We need one half of a split clamp that holds a drone's arm between two flat frame plates. The plates are 36 mm apart and the arm, a 30 mm aluminium tube, lies midway between them. Each arm sits in two clamps, 32 mm apart along the tube. M3 bolts pass through both plates, 19 mm to either side of the tube's axis, and draw everything together. In the outer clamp a 3 mm dowel, 6 mm long, stands up from the lower half on the tube's centre line and enters a 3.1 mm hole in the tube; it sets the arm's length and keeps the rotor upright. The rotor lifts with up to 66 N, 422 mm beyond the outer clamp. The aircraft works in rain and crop spray. Eight halves go below the tubes and eight above, so 3,200 a year.

The rotor's 66 N x 422 mm, divided by the 32 mm between clamps, loads the inner clamp with 870 N and the outer one with 936 N. That is 468 N for each of the outer clamp's two bolts, light work for M3.

I mill the half from 6061 aluminium and anodise it. It is 46 mm wide and 7 mm thick, which leaves 2.3 mm of metal beside the 3.4 mm bolt holes across the width and 1.8 mm across the thickness. The half stops 0.3 mm short of the tube's middle, so two halves leave a 0.6 mm gap and the bolts squeeze the tube before the halves meet.

At the crown 3 mm remains between tube and plate. The 2.98 mm dowel hole goes through there, so the dowel presses in with half its length standing out. Every half gets this hole, although only four are used: one piece then serves all sixteen places.

The part in FreeCAD (millimetres):

```python
"""Arm clamp. Half of a tube clamp: the tube lies along z, the plate at +y."""

import FreeCAD as App
import Part
from FreeCAD import Vector

M3_CLEAR = 3.4
PLATE_GAP = 36
CLAMP_W, CLAMP_T, CLAMP_BOLT_Y, CLAMP_SPLIT, CLAMP_CORNER = 46, 7, 19, 0.3, 1
DOWEL_HOLE_D = 2.98
TUBE_D = 30


def arm_clamp_outline(z):
    x, y = CLAMP_W / 2, PLATE_GAP / 2
    points = [
        Vector(-x, CLAMP_SPLIT, z),
        Vector(x, CLAMP_SPLIT, z),
        Vector(x, y - CLAMP_CORNER, z),
        Vector(x - CLAMP_CORNER, y, z),
        Vector(-x + CLAMP_CORNER, y, z),
        Vector(-x, y - CLAMP_CORNER, z),
    ]
    return Part.Face(Part.makePolygon(points + points[:1]))


clamp = arm_clamp_outline(-CLAMP_T / 2).extrude(Vector(0, 0, CLAMP_T))
clamp = clamp.cut(Part.makeCylinder(TUBE_D / 2, 2 * CLAMP_T, Vector(0, 0, -CLAMP_T)))
for x in (-CLAMP_BOLT_Y, CLAMP_BOLT_Y):
    clamp = clamp.cut(Part.makeCylinder(M3_CLEAR / 2, PLATE_GAP, Vector(x, 0, 0), Vector(0, 1, 0)))
clamp = clamp.cut(Part.makeCylinder(DOWEL_HOLE_D / 2, PLATE_GAP, Vector(0, 0, 0), Vector(0, 1, 0)))

result = clamp
Part.show(result)
```
